A sideboard's two bays are parted by one upright, which also carries the two middle doors, about 4.5 kg each. It fits between floor and top, 686.8 mm apart, and is 473.8 mm deep. Heights are from its lower front corner. Hinge plates are screwed to both faces 33.5 mm behind the front edge, at 59, 91, 547 and 579 mm on the right and 75, 107, 531 and 563 mm on the left; the screws enter 13 mm. Shelves at the same heights in both bays rest on 5 mm pins with 10 mm pegs, with at least five settings about 319 mm. A stretcher, 22 mm thick and 50 mm high, crosses the top rear corner in one length. Dowels, 8 mm thick, enter the edges by 22 mm: from the floor 44.9, 268.9 and 428.9 mm behind the front edge, from the top 42.1, 234.1 and 426.1 mm behind it, and from the front rail at 670.8 mm. A 6 mm plywood back is screwed to the rear edge at 223.4 and 463.4 mm. The upright passes 765 N from top and shelves to the floor. One per cabinet makes 300 a year.

Thickness comes from what enters from both sides. Two 10 mm pegs in one hole need 20 mm, so an 18 mm board fails; 25 mm MDF leaves 5 mm between them. The shelf holes can then go right through, and fourteen holes serve both bays: two rows of seven at 32 mm pitch, 37 mm from the edges.

Hinge screws enter 13 mm from each face, 26 mm together, so they would touch if they were in line. The given heights set them 16 mm apart, and I bore the pilots there.

The stretcher passes through a notch 22.5 mm deep and 56.5 mm high. The cutter leaves a 6.5 mm radius in its corner, and the extra 6.5 mm of height keeps that clear of the stretcher's square edge. Dowels hold the upright at floor, top and front rail, and the inside paint covers it.

The model, in OpenSCAD:

```openscad
// Divider. The origin is the middle of the board, with x to the right, y to the rear and z up.
//
// The lower front corner, from which the brief measures, is at y = -236.9, z = -343.4.

$fn = 96;

DEPTH = 508;
HEIGHT = 864;
FRAME = 50;
VENEER = 0.6;
BOARD = 18;
DIVIDER_T = 25;
STRETCHER_T = 22;
BACK_T = 6;
BACK_SET = 10;
LIP = 8;
CORNER_R = 6.5;
BLOCK = [160, 25, 32];
RELIEF = 0.5;
CLEAR = 90;
RAIL_H = 50;
GAP = 3;
BUMPER = [10, 5];  // its height leaves room for a middle door's heel in front of the divider
PLATE_Y = 38.5;  // a plate's screws lie the standard 37 + 1.5 behind the door's back
HINGE_IN = 90;
STAGGER = 16;  // right-hand doors' hinges stand further in, so that the screws from both sides of the divider pass
PLATE_T = 3;
PITCH = 32;
SETBACK = 37;
SHELF_HOLE = 5;
SHELF_HOLES = 7;
DOWEL_D = 8;
DOWEL_L = 35;
DOWEL_FACE = 13;  // where a dowel enters a board's face, it goes 13 deep
DOWEL_ROW = 192;
UPRIGHT_KEY = 32;
FITTING_SCREW = [3.5, 16];
BACK_SCREW = [3.5, 25];
PILOT = [[3.5, 2.5], [4, 2.8]];
BACK_SCREW_Z = 120;
PANEL = BOARD + 2 * VENEER;
CORE_D = DEPTH - VENEER;
FRAME_T = PANEL + BUMPER[1];
BASE_TOP = CLEAR + RAIL_H;
FLOOR = BASE_TOP + BOARD;
CEILING = HEIGHT - PANEL;
REAR = DEPTH - BACK_SET;
OPEN_H = HEIGHT - FRAME - BASE_TOP;
INNER_D = REAR - FRAME_T;
INNER_H = CEILING - FLOOR;
INNER_Y = FRAME_T + INNER_D / 2;
INNER_Z = FLOOR + INNER_H / 2;
BACKER_Y = DEPTH - (CORE_D - LIP) / 2;
DOOR_H = OPEN_H - 2 * GAP;
DOOR_Z = BASE_TOP + OPEN_H / 2;
LEFT = -1;
RIGHT = 1;
SIDES = [LEFT, RIGHT];
ROW = [-DOWEL_ROW, 0, DOWEL_ROW];
DOWEL_DEPTH = DOWEL_L - DOWEL_FACE + 0.5;  // in the divider's edges
EPS = 0.01;

// Hole from the origin up along z, open at the bottom.
module hole(d, depth) {
    translate([0, 0, -EPS])
        cylinder(d = d, h = depth + EPS);
}

// notch for the stretcher
module notch() {
    translate([0, INNER_D / 2, INNER_H / 2])
        rotate([90, 0, 90])
            linear_extrude(height = DIVIDER_T + 2 * EPS, center = true)
                offset(r = CORNER_R)
                    square([2 * (STRETCHER_T + RELIEF - CORNER_R), 2 * FRAME], center = true);
}

module divider() {
    difference() {
        cube([DIVIDER_T, INNER_D, INNER_H], center = true);

        notch();

        // dowels to the floor, the top and the front frame
        for (y = [-DOWEL_ROW, UPRIGHT_KEY, DOWEL_ROW])
            translate([0, y, -INNER_H / 2])
                hole(DOWEL_D, DOWEL_DEPTH);
        for (y = ROW)
            translate([0, BACKER_Y - INNER_Y + y, INNER_H / 2])
                rotate([180, 0, 0])
                    hole(DOWEL_D, DOWEL_DEPTH);
        translate([0, -INNER_D / 2, INNER_H / 2 - BLOCK[2] / 2])
            rotate([-90, 0, 0])
                hole(DOWEL_D, DOWEL_DEPTH);

        // shelf pins: right through, for both bays
        for (e = SIDES, i = [0 : SHELF_HOLES - 1])
            translate([-DIVIDER_T / 2,
                       e * (INNER_D / 2 - SETBACK),
                       DOOR_Z - INNER_Z + (i - (SHELF_HOLES - 1) / 2) * PITCH])
                rotate([0, 90, 0])
                    hole(SHELF_HOLE, DIVIDER_T + EPS);

        // hinge plates: the right-hand door hangs on the divider's left face
        for (side = SIDES) {
            hinge_z = DOOR_H / 2 - HINGE_IN - (side == LEFT ? STAGGER : 0);
            for (e = SIDES, f = SIDES)
                translate([side * DIVIDER_T / 2,
                           PANEL + PLATE_Y - INNER_Y,
                           DOOR_Z - INNER_Z + e * hinge_z + f * PITCH / 2])
                    rotate([0, -side * 90, 0])
                        hole(lookup(FITTING_SCREW[0], PILOT), FITTING_SCREW[1] - PLATE_T);
        }

        // screws through the back
        for (e = SIDES)
            translate([0, INNER_D / 2, e * BACK_SCREW_Z])
                rotate([90, 0, 0])
                    hole(lookup(BACK_SCREW[0], PILOT), BACK_SCREW[1] - BACK_T);
    }
}

divider();
```
